The glass frame bolts to this piece, which turns with a bought gear ring. Twenty a year.

Datum: rotation axis. The ring's outer part has a 414 mm bore and twelve M12 threads on a 460 circle. Its teeth mesh with a pinion at a radius of 260, and the mesh must be covered from the front. The ring's fixed inner part lies 7 mm lower. The pinion's shaft, at a radius of 302.5, ends 1.6 mm behind the ring's face. A vacuum union sits in the middle: a 44 mm stem and four M6 on an 86 circle.

The frame lies flat on the front and needs four M12 at 480 × 250 mm.

Worst load: 14.7 kN, 200 mm in front of the face, pane upright in any rotation. Outdoors. Our mill finishes a pilot up to about 260 mm wide in one set-up. Keep the weight down.

The frame's screws lie at a radius of 271, outside the ring's. I cut a 560 mm disc from 15 mm S355, which covers the mesh, and add four ears of 120 mm diameter, centred 48 mm further out than those screws. Each ear also has two 14 mm holes.

The load makes 14.7 × 0.2 = 2.9 kN·m. With the two rows 250 mm apart, one above the other, each upper M12 pulls 5.9 kN. Turned about 28° from there, one screw pulls most: 2.94 / 4 × √(1/0.125² + 1/0.24²) = 6.6 kN. It acts 41 mm outside the ring's screws and bends the ear, 120 × 13 mm, with about 80 MPa.

The back is milled down by 2 mm so that it lies true on the ring. The ears are milled with it, and so pass the pinion's shaft with 1.6 mm to spare. What stays is a 413.9 mm pilot for the 414 bore, with 5 mm left over the fixed part. Two flats, 260 apart, keep the pilot within one set-up.

The ring's twelve screws are countersunk so that the frame lies flat. The union's stem passes a 50 mm hole, and four 110 mm openings take out over 4 kg.

CAD program (CadQuery, mm):

```python
"""Flange. Its back is faced round a pilot that enters the gear ring."""

import math
import cadquery as cq

DECK_T = 15
FACING, PILOT_PLAY = 2, 0.1  # depth milled off the back, and the pilot's play in the gear ring's bore
CLEAR = {3: 3.4, 4: 4.5, 6: 6.6, 8: 9, 10: 11, 12: 13.5, 16: 17.5, 20: 22}
SINK = {12: 26.9, 16: 33.6}  # ISO 10642 heads
PILOT_W = 260
RING_RACE = 412
RING_OUTER_PCD = 460
FLANGE_D = 560
FLANGE_PILOT = RING_RACE + 2 - PILOT_PLAY
FRAME_RAIL_X = 240
FRAME_BOLTS = [(x, y) for x in (-FRAME_RAIL_X, FRAME_RAIL_X) for y in (-125, 125)]
EAR_D, EAR_X, EAR_HOLE = 120, 288, (325, 20, 14)
UNION_PCD = 86
UNION_STEM = 44
BOTH = (-1, 1)


def circle_of(d, count, start=0):
    return [(d / 2 * math.cos(a := math.radians(start + k * 360 / count)), d / 2 * math.sin(a)) for k in range(count)]


def pilot(d):
    """Two flats keep a wide pilot within one set-up of the mill."""
    band = cq.Workplane("XY").rect(d + 10, PILOT_W).extrude(FACING)
    return cq.Workplane("XY").circle(d / 2).extrude(FACING).intersect(band)


x, y, d = EAR_HOLE
ears = [(math.copysign(EAR_X, a), b) for a, b in FRAME_BOLTS]
flange = (
    cq.Workplane("XY", origin=(0, 0, FACING))
    .circle(FLANGE_D / 2)
    .extrude(DECK_T - FACING)
    .pushPoints(ears)
    .circle(EAR_D / 2)
    .extrude(DECK_T - FACING)
    .union(pilot(FLANGE_PILOT))
)
flange = (
    flange.faces(">Z")
    .workplane(origin=(0, 0, DECK_T))
    .pushPoints([(math.copysign(x, a), b + side * y) for a, b in ears for side in BOTH])
    .hole(d)
    .pushPoints(FRAME_BOLTS)
    .hole(12)
    .pushPoints(circle_of(UNION_PCD, 4, 45))
    .hole(6)
    .pushPoints([(0, 0)])
    .hole(UNION_STEM + 6)
    .pushPoints(circle_of(250, 4, 45))
    .hole(110)
    .pushPoints(circle_of(RING_OUTER_PCD, 12, 15))
    .cskHole(CLEAR[12], SINK[12], 90)
)

result = flange
```
